We need a brace for the welded stand under a welding robot. Two upright walls, 20 mm thick, stand on a floor plate 12 mm thick and 340 mm wide along the walls, and carry a top plate 390 mm above it. The floor plate runs 140 mm out from each wall's outer face, the top plate 90 mm. Anchor holes of 22 mm lie 100 mm out from that face and 132 mm either side of the wall's middle, and their nuts need a spanner. Each wall has a window that reaches 58 mm either side of its middle.

When the robot brakes sideways, 3,000 N m tips the stand and each anchor pulls up with about 3.7 kN. Two braces per wall must bring that into the wall. The stand is painted and stands in a dusty hall. Four per stand, 1,600 a year.

Each anchor's pull has a 100 mm lever to the wall, so a brace carries about 370 N m. Without braces the floor plate would take both anchors' share in bending: 740 N m over 340 × 12 mm is about 90 MPa, and the stand would rock on it.

A flat plate on edge does the job. It is laser-cut from 10 mm S235, which welds to the other plates without preparation. It is 390 mm high, so it can be welded to floor plate, wall and top plate. At the wall, 370 N m on a 390 × 10 mm section is only 1.5 MPa.

The foot is 130 mm long. It passes the anchor line and stays 10 mm inside the floor plate's edge. The top is 25 mm wide, since little load is left there. The outer end stands up 30 mm before the slope begins, which gives the foot weld a blunt end instead of a feather edge. Placed 80 mm from the middle, it clears window and anchor nut.

The model, in CadQuery:

```python
"""Riser gusset, drawn lying flat: x runs out from the wall's outer face, y up from the floor plate, z through the thickness."""

import cadquery as cq

RISER_H = 420
FOOT_PLATE = (490, 340, 12)
TOP_PLATE = (390, 390, 18)
RISER_CLEAR = RISER_H - FOOT_PLATE[2] - TOP_PLATE[2]
WEB_T = 10
GUSSET_FOOT = 130
GUSSET_TOP = 25

gusset = (
    cq.Workplane("XY")
    .polyline([(0, 0), (GUSSET_FOOT, 0), (GUSSET_FOOT, 30), (GUSSET_TOP, RISER_CLEAR), (0, RISER_CLEAR)])
    .close()
    .extrude(WEB_T)
)

result = gusset
```
